100,000 hip pegs a year are needed to fix the legs of a small robot figure rigidly to its pelvis, each able to carry 50 N when someone presses on the head. About the peg's vertical axis, with z from the floor, the pelvis lies at z = 62 with a socket 7.15 mm square and 3.1 mm deep, through whose 1.9 mm roof a 2.6 x 9.5 mm tapping screw comes down; below, two leg halves close from the sides and offer a round opening that leaves the peg 0.15 mm a side, a pocket 7.25 x 2.25 mm in each half, from 9.3 to about 15 mm off the middle plane, centred 3 mm behind the axis at z = 45, and a 1.6 mm gap between two bosses on a 2.2 mm cross screw, 1 mm behind the axis at z = 36. A thigh trim, slid on from the front and 35 degrees above, closes the front of the round opening. Its lower band passes under the peg, whose underside must therefore slope down towards the back at 35 degrees from z = 48.8, 8.3 mm ahead of the axis; here too 0.15 mm stays free. The top of the peg stays in view.

The leg must neither turn nor pull off, so each end is located by shape as well as by a screw. White ABS matches the figure, and the peg is moulded hollow to keep its walls even.

- The body is 16.6 mm thick and curves in to a 13.4 mm neck under the pelvis.
- A 7 mm square key on top stops it from turning. The screw bites into the key and a boss below it.
- A cross tab, 27 x 7 x 2 mm, rests in the pockets of both leg halves. At 50 N each end carries 25 N on a lever of about 3.7 mm: 25 x 3.7 / (7 x 2² / 6) = 20 MPa.
- A web across the hollow runs on downwards as a tongue, which the leg's screw clamps. The tongue is forked, so it needs no hole across the mould's opening.

CAD program (CadQuery, mm):

```python
"""Hip peg."""

import math
import cadquery as cq

WALL = 2.0
DRAFT = 0.6
PELVIS_Z = 62
HIP_Y, HIP_NECK, HIP_BODY = -10.5, 13.4, 16.6
TRIM_LEAN = 35
BIG = (2.6, 2.1, 2.9, 5.2, 5.4)
SMALL = (2.2, 1.75, 2.5, 4.6, 4.8)
HIP_FOOT, HIP_TAB, HIP_TAB_Y, HIP_KEY, HIP_KEY_L = 44, (27, 7, 2), 3, 7, 3
TONGUE = (1.6, 6.6)
TONGUE_AT = (-9.5, 36)


def tan(degrees):
    return math.tan(math.radians(degrees))


def bar(w, h, z0, z1, grow=0, y=0):
    more = grow * abs(z1 - z0) * tan(DRAFT)
    return (
        cq.Workplane("XY", origin=(0, y, z0))
        .rect(w, h)
        .workplane(offset=z1 - z0)
        .rect(w + 2 * more, h + 2 * more)
        .loft(ruled=True)
    )


def lead_in(d, z, size=0.3):
    """The chamfer at the mouth of a bore that runs down from z."""
    return cq.Solid.makeCone(
        d / 2 + size + 0.1, d / 2 - 0.1, size + 0.2, cq.Vector(0, 0, z + 0.1), cq.Vector(0, 0, -1)
    )


def pilot(screw, z, depth):
    r, length = screw[1] / 2, depth + 0.5
    bore = cq.Solid.makeCone(
        r, r - length * tan(DRAFT), length, cq.Vector(0, 0, z + 0.5), cq.Vector(0, 0, -1)
    )
    return cq.Workplane(obj=bore).union(cq.Workplane(obj=lead_in(screw[1], z)))


def hip_body(gap=0):
    """The outside of a hip peg, about its own axis."""
    body, neck = HIP_BODY / 2 + gap, HIP_NECK / 2 + gap
    hip = (
        cq.Workplane("XZ")
        .moveTo(neck, PELVIS_Z)
        .lineTo(0, PELVIS_Z)
        .lineTo(0, HIP_FOOT - gap)
        .lineTo(body + 0.1, HIP_FOOT - gap)
        .lineTo(body, 53.5)
        .spline(
            [(body - 0.3, 57), (neck + 0.25, 59.8), (neck, PELVIS_Z)],
            tangents=[(-0.015, 1), (-0.03, 1)],
            includeCurrent=True,
        )
        .close()
        .revolve(360, (0, 0, 0), (0, 1, 0))
    )
    below = cq.Workplane(hip_bevel()).workplane(offset=-gap).rect(60, 60).extrude(-30)
    return hip.cut(below)


def hip_bevel():
    lean = math.radians(TRIM_LEAN)
    return cq.Plane(
        origin=(0, -HIP_BODY / 2, 48.8), xDir=(1, 0, 0), normal=(0, math.sin(lean), math.cos(lean))
    )


key_top, fork_y, tip = PELVIS_Z + HIP_KEY_L, TONGUE_AT[0] - HIP_Y, TONGUE_AT[1] - 2.6

tab = cq.Workplane("XY", origin=(0, HIP_TAB_Y, HIP_FOOT)).box(*HIP_TAB, centered=(True, True, False))
key = bar(HIP_KEY, HIP_KEY, PELVIS_Z - 1, key_top, -1).faces(">Z").edges().chamfer(0.4)

hollow = (
    cq.Workplane("XZ")
    .polyline([
        (0, HIP_FOOT - 1),
        (HIP_BODY / 2 - 1.6, HIP_FOOT - 1),
        (HIP_BODY / 2 - 1.8, 56),
        (HIP_NECK / 2 - 1.6, PELVIS_Z - WALL),
        (BIG[3] / 2 + 0.1, PELVIS_Z - WALL),
        (BIG[3] / 2, 55.5),
        (0, 55.5),
    ])
    .close()
    .revolve(360, (0, 0, 0), (0, 1, 0))
)

# a web across the hollow, which runs on as the forked tongue
web = (
    hip_body(-0.5)
    .union(bar(2 * WALL, TONGUE[1], tip, HIP_FOOT + 4, 1, y=fork_y))
    .intersect(bar(TONGUE[0] - 0.08, 2 * HIP_BODY, tip, PELVIS_Z - 1, 1))
    .cut(bar(2 * WALL, SMALL[2], TONGUE_AT[1] + SMALL[2] / 2, tip - 1, 1, y=fork_y))
)

result = (
    hip_body()
    .union(tab)
    .union(key)
    .cut(hollow)
    .union(web)
    .cut(pilot(BIG, key_top, 8.3))
)
```
